- Closes the operator's side of a pallet wrapper's stretch rollers, and joins the gate's two arms into one frame.
- Stands between two 6 mm aluminium arms that are 512 mm apart.
- Datum: the line through the axes of two driven rollers, 70 mm across and 118 mm apart; y toward the operator. The sheet must clear them, yet let no finger in.
- On the left, film enters past a 35 mm idler, 118 mm from the middle between the driven rollers and at y 15.
- On the right, a 35 mm idler lies 123 mm from that middle, at y -24; the side of the nearer driven roller must be covered down to it.
- Load: pushed and pulled by hand at each film change.
- One per machine, 300 a year.

The driven rollers reach to y 35. I set the sheet's inner face at y 40, so 5 mm stays free: safe for the rollers and too narrow for a finger.

The two ends differ because the film needs them to. On the right the sheet folds inward and ends at y -1, about 5.5 mm from the idler there, which covers the roller's side. On the left it folds outward, away from the incoming film, so the film meets a rounded bend and not a cut edge.

Both folds also stiffen a panel that is 512 mm high and only 2 mm thick. Welded to the arms at top and bottom, this Z section joins them into one frame, but it does not keep them parallel when the gate is pushed at one end. An open section twists easily: with one arm held, 10 N at the free end of the other moves it about 3 mm. So the gate is to be pushed at mid-height, and each arm brought home to its own latch.

5052-H32 is the alloy for it: it takes an inside radius of 2 mm without cracking, which 6061-T6 would not. The sheet is laser-cut, folded twice, and coated with the gate.

The model, in CadQuery:

```python
"""Gate sheet.

x points to the operator's left, y toward the operator, and z up from the sheet's foot.
The line through the driven rollers' axes lies at y 430, and the middle between them at x -3.
"""

import cadquery as cq

THIN = 2
CARRIAGE_Z = (348, 874)
GATE_T = 6
GATE_GAP = 1
GATE_SHEET = [(134, 504), (134, 471), (-126, 471), (-126, 429)]

GATE_Z = (CARRIAGE_Z[0] + GATE_GAP + GATE_T, CARRIAGE_Z[1] - GATE_GAP - GATE_T)  # the room between its arms

height = GATE_Z[1] - GATE_Z[0]
half = THIN / 2
(left, front), (_, web), (right, _), (_, back) = GATE_SHEET

sheet = (
    cq.Workplane("XY")
    .polyline(
        [
            (left + half, front),
            (left + half, web - half),
            (right + half, web - half),
            (right + half, back),
            (right - half, back),
            (right - half, web + half),
            (left - half, web + half),
            (left - half, front),
        ]
    )
    .close()
    .extrude(height)
)

# the two bends, each with its inside and outside radius
for x, y, radius in [
    (left - half, web + half, THIN),
    (left + half, web - half, 2 * THIN),
    (right + half, web - half, THIN),
    (right - half, web + half, 2 * THIN),
]:
    sheet = sheet.edges(cq.selectors.NearestToPointSelector((x, y, height / 2))).fillet(radius)

result = sheet
```
